One design of cap has to close both ends of a battery module and plug it into its neighbours. Take the hull's end face as x = 0, positive into the battery.

The hull's bore is 166.5 mm to x = 12, narrows in a cone to x = 14, then is 165 H8 to x = 32, with a shoulder there from radius 81.5 outward at the tighter end. Three radial M4 screws stand at x = 6.5, 60, 180 and 300° from the top. The neighbour has a 140 H8 bore, 26 mm deep from the joint; its first 5.5 mm are a lead-in that narrows from 142 mm. Sea water at 3.07 MPa reaches the gap between the modules; both modules are dry inside. The outer joint is parted on deck by hand, often.

Positions as (y, z) from the axis: a 25 mm connector barrel at (0, 40) with M3 screws 18 mm either side; an M10 breather at (30, −36); M5 tie rods at (0, 71) and (±56, −42); an M3 leak probe at (0, −73). Guide pins of 5 mm sit on a 76 mm radius, at ±80° from the top at one end of the battery and ±115° at the other. 120 a year.

Sea water reaches only the ring between the two bores, radius 70 to 82.5. That pushes the cap inward with 3.07 × π × (82.5² − 70²) = 18.4 kN. The hull's shoulder takes it on a strip 0.45 mm wide after chamfers, at about 80 MPa. The radial screws only keep the cap in place.

The end web has air on both sides, so 6 mm is enough, and it gives the breather its thread. The spigot stands out 20 mm and is hollowed to radius 62.

The seals differ because their work does. Two 3.53 mm cords stay in the hull. The spigot has two 2.5 mm cords, squeezed 24%, which slide home more easily.

All four guide-pin holes are drilled, and each end uses its own pair: one part, but no wrong way round. It is turned from 6061-T6 bar in two chuckings, drilled and hard anodised against the wear of mating.

CAD program (build123d, mm):

```python
"""Battery cap. Closes the battery at both ends; its spigot enters the next module's bulkhead, and its guide pins go in that joint's pair of holes."""

import math
from build123d import *

HULL_R = 95.25
PITCH = {3: 0.5, 4: 0.7, 5: 0.8, 6: 1, 10: 1, 12: 1, 16: 1.5, 18: 1}  # fine pitches from M10 up
SINK = 0.1  # a countersunk head lies this far under the face
EDGE = 0.5  # lead-in chamfers
MOUTH_L = 12
SEAT_R = 82.5
SEAT_L = 32
FIT = 0.05  # half the mean play of an H8/f7 fit, taken off the radius of the body and of the spigot
GLAND = (4.7, 2.8)
SLIP_GLAND = (3.4, 1.9)
SEAT_GLANDS = (16, 23.5)
CAP_GAP, COLLAR_R = 0.3, 83.15
SPIGOT_R, SPIGOT_L, SPIGOT_GLANDS = 70, 20, (-16, -9.5)
CAP_BORE_R, CAP_STEP, WEB = 62, (2, 66), 6
CAP_SCREW_X, CAP_SCREW_ANGLES, CAP_THREAD = 6.5, (60, 180, 300), 8
GUIDE_R = 76
GUIDE_D = 5
GUIDE_IN = 9
GUIDE_ANGLES = ((80, 280), (115, 245))  # aft joint, fore joint: the pins let the battery in one way up and one way round
MATE_Z = 40
MATE_D = 25
MATE_SCREW_Y = 18
MATE_LEAD_IN = MATE_D + 1.2
VENT_Y, VENT_Z = 30, -36
LEAK_Z = -73
KEY_D = 4
ROD_PLACES = ((0, 71), (56, -42), (-56, -42))
ROD_THREAD = 12
MOUNT_THREAD = 7.5


def around(x, angle, r=HULL_R, y=0):
    """On a cylinder of radius r, with z pointing outward at that angle; y shifts it sideways along the skin."""
    return Location((x, 0, 0), (angle, 0, 0)) * Pos(0, y, math.sqrt(r * r - y * y))


def axial(x, y, z, way=1):
    """On a face across the hull, with z pointing forward (1) or aft (-1)."""
    return Location((x, y, z), (0, 90 * way, 0))


def circle_of(x, r, angles, way=1):
    return [axial(x, -r * math.sin(math.radians(a)), r * math.cos(math.radians(a)), way) for a in angles]


def each(outer, inner):
    return [a * b for a in outer for b in inner]


def lifted(places, by):
    return [p * Pos(0, 0, by) for p in places]


CAP_HOLES = [around(CAP_SCREW_X, a, COLLAR_R) for a in CAP_SCREW_ANGLES]
GUIDE_HOLES = [circle_of(CAP_GAP, GUIDE_R, angles, -1) for angles in GUIDE_ANGLES]
LEAK_HOLE = axial(SEAT_L, 0, LEAK_Z)
ROD_HOLES = [axial(SEAT_L, y, z) for y, z in ROD_PLACES]
CAP_MATE = axial(WEB - SPIGOT_L, 0, MATE_Z)
MATE_HOLES = [Pos(0, y, 0) for y in (-MATE_SCREW_Y, MATE_SCREW_Y)]
CAP_VENT = axial(-SPIGOT_L, VENT_Y, VENT_Z, -1)


def glands(r, starts, gland=GLAND):
    return [(x, x + gland[0], r - gland[1]) for x in starts]


CAP_BODY = [(CAP_GAP, COLLAR_R), (MOUTH_L - 1, COLLAR_R), (MOUTH_L + 1, SEAT_R - FIT), (SEAT_L - EDGE, SEAT_R - FIT), (SEAT_L, SEAT_R - FIT - EDGE)]
BATTERY_CAP_OUTSIDE = [(-SPIGOT_L, SPIGOT_R - 1), (2.5 - SPIGOT_L, SPIGOT_R - FIT), (CAP_GAP, SPIGOT_R - FIT), *CAP_BODY]
JOINT_GLANDS = glands(SPIGOT_R, SPIGOT_GLANDS, SLIP_GLAND)
BATTERY_CAP_INSIDE = [(-SPIGOT_L, 0), (WEB - SPIGOT_L, 0), (WEB - SPIGOT_L, CAP_BORE_R), (CAP_STEP[0], CAP_BORE_R), CAP_STEP,
                      (SEAT_L - EDGE, CAP_STEP[1]), (SEAT_L, CAP_STEP[1] + EDGE)]


def half_section(outside, inside=None, plane=Plane.XY):
    """The face between two turned profiles, or between one and its axis."""
    inside = inside or [(outside[0][0], 0), (outside[-1][0], 0)]
    points = [*outside, *reversed(inside), outside[0][:2]]
    with BuildSketch(plane) as section:
        with BuildLine():
            for a, b in zip(points, points[1:]):
                if len(b) == 3:
                    RadiusArc(a[:2], b[:2], b[2])
                elif math.dist(a[:2], b) > 1e-6:
                    Line(a[:2], b)
        make_face()
    return section.sketch.face()


def groove_sections(grooves, open_to):
    """Square grooves (from, to, radius of the floor), open toward the radius open_to."""
    with BuildSketch() as sections:
        for a, b, r in grooves:
            with Locations(((a + b) / 2, (r + open_to) / 2)):
                Rectangle(b - a, abs(open_to - r))
    return sections.sketch.faces()


def drill_point(d):
    return d / 2 / math.tan(math.radians(59))


class Bore(BasePartObject):
    """A hole down z in steps of (diameter, depth), cut at the active places; it starts a little above a curved face."""

    def __init__(self, *steps, point=False, sunk=None, above=1.5):
        points, top = [(above, 0)], above
        if sunk:
            points += [(above, sunk / 2), (0, sunk / 2)]
            top = (steps[0][0] - sunk) / 2
        for d, depth in steps:
            points += [(top, d / 2), (-depth, d / 2)]
            top = -depth
        points.append((top - drill_point(steps[-1][0]) * point, 0))
        face = Face(Wire.make_polygon([(r, 0, z) for z, r in points]))
        super().__init__(Solid.revolve(face, 360, Axis.Z).rotate(Axis.Z, 10), mode=Mode.SUBTRACT)


def tap_drill_depth(d, depth):
    return depth + 2 * PITCH[d]


def blind_thread(d, depth):
    """A blind metric thread, with the tap drill's hole running on under it."""
    Bore((d, depth), (d - PITCH[d], tap_drill_depth(d, depth)), point=True)


def dowel_hole(depth, d=KEY_D):
    """Reamed, with the drilled hole running on under it."""
    Bore((d, depth), (d - 0.2, depth + 1), point=True)


def web_ports(panel_places, vent):
    """In a module's end: the seal bore and the two threads of each panel unit, and the breather's thread."""
    with Locations(*panel_places):
        Bore((MATE_D, WEB), sunk=MATE_LEAD_IN)
    for d, places in ((3, each(panel_places, MATE_HOLES)), (10, [vent])):
        with Locations(*places):
            Bore((d, WEB))


def sunk(places):
    return lifted(places, -SINK)


with BuildPart() as cap:
    revolve(half_section(BATTERY_CAP_OUTSIDE, BATTERY_CAP_INSIDE), Axis.X)
    revolve(groove_sections(glands(SEAT_R, SEAT_GLANDS) + JOINT_GLANDS, HULL_R), Axis.X, mode=Mode.SUBTRACT)
    with Locations(*CAP_HOLES):
        blind_thread(4, CAP_THREAD)
    with Locations(*GUIDE_HOLES[0], *GUIDE_HOLES[1]):
        dowel_hole(GUIDE_IN, GUIDE_D)
    with Locations(*ROD_HOLES):
        blind_thread(5, ROD_THREAD)
    with Locations(LEAK_HOLE):
        blind_thread(3, MOUNT_THREAD)
    web_ports([CAP_MATE], CAP_VENT)

result = cap.part
```
